This part carries a chair's plastic writing tablet and turns on an upright pivot beside the arm. Datum: pivot axis at the part's underside; x outward from the sitter, y to the rear, z up.

1. Pivot: a bush with a 16.6 mm sleeve and a 39 mm flange under the part. The clamped hub is 5.5 mm thick. Above it go washers and springs 28 mm across and a screw, up to z = 19.4.
2. The tablet reaches from x = 25 to -323 and has a 2.5 mm recess over the pivot. Its 4.2 mm screws come from below, at any crossings of a 32 mm grid through the axis.
3. When level, the part rests on a steel edge at x = -33, z = -2, and must not swing. A steel face at y = -25, with its top at z = -2, is there to bear on. The part tips up by 89° about an axis along y at x = 14, z = -35, and must then swing clear of this steel, which by then lies below z = -10.7, and of the pivot's block under the flange, which reaches 29.5 mm from the pivot axis.
4. A 6 mm ball, which does not swing with the part, is centred at x = 0, y = 14, z = -0.5. It must stop the swing at 0 and 180°, anticlockwise seen from above the tablet.
5. Load: 285 N down at x = -223, y = -42.
6. 20,000 a year.

The load sits 190 mm beyond the rest, so the part has to be deep there and can be slim at its tips. It is a pressure die casting in A380, 18 mm deep, with two prongs that spread under the tablet. From x = -45 the underside rises at 3.2°, which thins the prongs toward their ends.

It is a shell open at the top, with 3 mm walls and a 2.5 mm floor. Ribs stand over the rest and the inner lug, where the forces enter. The hub is sunk to 5.5 mm, so springs and screw disappear under the tablet.

A 28 mm long pad, 2 mm deep, meets the steel edge. Two lugs, 9 mm deep, stand 0.3 mm off the steel face and bar the swing until the tablet is tipped up and they come clear.

The die also forms the ball's half-circle groove, whose ends are the stops, and the four screw holes. Each screw head sits in a 9 mm bore under 5 mm of metal. At x = -224 the thinned prong leaves this bore only 3 mm deep, so the 3.5 mm head stands 0.5 mm proud there.

The part in CadQuery (millimetres):

```python
"""Tablet support."""

import cadquery as cq
from math import atan2, degrees, hypot, radians, tan

SWING = 180
RIB_PITCH = 32
SCREW_CLEAR = 4.8
TABLET_SCREWS = [(i * RIB_PITCH, j * RIB_PITCH) for i, j in ((-2, 0), (-2, -1), (-7, 0), (-6, -3))]
FLANGE_T = 1
BRACKET_T = 4
BRACKET_GAP = 42
WEB_X = -45
CHEEK_TOP = 33
PIVOT_X = -14
DISC_Z = 34
SLEEVE_D = 16.6
BALL_D = 6
BALL_R = 14
GROOVE_PLAY = 0.3
FORK = [(24, 25, 23), (-236, 11, 11), (-236, -11, 11), (-72, -18, 6), (-208, -91, 11), (-198, -111, 11), (-30, -42, 60), (24, -42, 6)]
FORK_T, FORK_WALL, FLOOR, TAPER_X, TAPER, HUB_T, HUB_D, SEAT_T, HEAD_BORE = 18, 3, 2.5, -45, 3.2, 5.5, 48, 5, 9
LUG_X, LUG_W, LUG_L, LUG_H, LUG_PLAY, REST_L, REST_W = 18.5, 7, 10, 9, 0.3, 5, 28
CHEEK_Y, FORK_Z = BRACKET_GAP / 2 + BRACKET_T, DISC_Z + FLANGE_T


def shape(corners):
    """A face with rounded corners (x, y, radius), listed anticlockwise."""
    points = [(x, y) for x, y, _ in corners]
    sketch = cq.Sketch().polygon(points + points[:1])
    for x, y, radius in corners:
        sketch = sketch.reset().vertices(cq.selectors.NearestToPointSelector((x, y, 0))).fillet(radius)
    return sketch.reset()


def tapered(sketch, z, depth, taper):
    """Solids over the faces of a sketch at height z, which narrow along their depth."""
    solids = []
    for face in sketch:
        start = face.outerWire().moved(cq.Location((0, 0, z)))
        end = start.offset2D(-abs(depth) * tan(radians(taper)), "intersection")[0]
        solids.append(cq.Solid.makeLoft([start, end.moved(cq.Location((0, 0, depth)))]))
    return cq.Workplane(obj=cq.Compound.makeCompound(solids))


def cones(radius, z, depth, taper, spots=((0, 0),)):
    """Round solids from height z, which narrow along their depth, or widen where the taper is negative."""
    end = radius - abs(depth) * tan(radians(taper))
    return cq.Workplane(
        obj=cq.Compound.makeCompound(
            [cq.Solid.makeCone(radius, end, abs(depth), cq.Vector(x, y, z), cq.Vector(0, 0, depth)) for x, y in spots]
        )
    )


def under_fork(h):
    """All below a height over the support's underside, which rises toward the prongs' tips."""
    return (
        cq.Workplane("XZ")
        .polyline([(50, -30), (50, h), (TAPER_X, h), (TAPER_X - 250, h + 250 * tan(radians(TAPER))), (TAPER_X - 250, -30)])
        .close()
        .extrude(200, both=True)
    )


groove, short = BALL_D / 2 + GROOVE_PLAY, degrees(GROOVE_PLAY / BALL_R)
rest_x = WEB_X - BRACKET_T / 2 - PIVOT_X
outline = shape(FORK)

pockets = (
    cq.Sketch()
    .face(next(iter(outline)).outerWire().offset2D(-FORK_WALL)[0])
    .push([(0, 0)])
    .circle(HUB_D / 2, mode="s")
    .push([(HUB_D / 2 - LUG_X, HUB_D / 2), (HUB_D / 2, HUB_D / 6)])  # no slivers between hub and rim
    .rect(HUB_D, HUB_D, mode="s")
    .push([(-LUG_X, -HUB_D), (rest_x, 0)])  # ribs over the inner lug and the rest
    .rect(FORK_WALL, 2 * HUB_D, mode="s")
)
for x, y in TABLET_SCREWS[2:]:
    pockets = pockets.push([(x / 2, y / 2)]).slot(1.2 * hypot(x, y), FLOOR, degrees(atan2(y, x)), mode="s")
pockets = (
    pockets.push(TABLET_SCREWS[:2])
    .circle(HEAD_BORE / 2 + FORK_WALL, mode="s")
    .push(TABLET_SCREWS[2:])
    .circle(1.5 * HEAD_BORE, mode="s")
    .reset()
    .clean()
)

fork = tapered(outline, FORK_T, -FORK_T - 1, 2).cut(under_fork(0))
# the edges in which the walls end, away from the flat top
fork = (
    fork.faces()
    .filter(lambda f: abs(f.normalAt().z) < 0.1)
    .edges()
    .filter(lambda e: max(e.startPoint().z, e.endPoint().z) < FORK_T - 1)
    .fillet(1)
)
fork = fork.cut(tapered(pockets, FORK_T, FLOOR - FORK_T, 3).cut(under_fork(FLOOR)))

hub = cones(HUB_D / 2 - FORK_WALL, FORK_T, HUB_T - FORK_T, 3)
fork = fork.cut(hub.faces("<Z").edges().fillet(2))

# two lugs stand just off the steel face, and bar the swing until the tablet is tipped up
lugs = (
    cq.Sketch()
    .push([(x, -CHEEK_Y - LUG_PLAY - LUG_L / 2) for x in (LUG_X, -LUG_X)])
    .rect(LUG_W, LUG_L)
    .reset()
    .vertices()
    .fillet(1.8)
    .reset()
)
fork = fork.union(tapered(lugs, 0, -LUG_H, 2)).faces("<Z").edges().fillet(1.2)

# rests on the steel edge
rest = cq.Sketch().push([(rest_x, 0)]).rect(REST_L, REST_W).reset().vertices().fillet(1).reset()
fork = fork.union(tapered(rest, 0, CHEEK_TOP - FORK_Z, 5))

fork = fork.cut(cones(SLEEVE_D / 2 + 0.1, 0, FORK_T, -1.5))
for d, depth in ((SCREW_CLEAR, SEAT_T), (HEAD_BORE, -FORK_T)):
    fork = fork.cut(cones(d / 2, FORK_T - SEAT_T, depth, -2.5, TABLET_SCREWS))

track = (
    cq.Workplane("XZ")
    .moveTo(BALL_R, -FLANGE_T / 2)
    .circle(groove)
    .revolve(SWING - 2 * short, (0, 0, 0), (0, 1, 0))
    .rotate((0, 0, 0), (0, 0, 1), short - 90)
)
track_ends = (
    cq.Workplane("XY", origin=(0, 0, -FLANGE_T / 2))
    .polarArray(BALL_R, 90 - short, 2 * short - SWING, 2)
    .sphere(groove)
)
fork = fork.cut(track).cut(track_ends)

result = fork
```
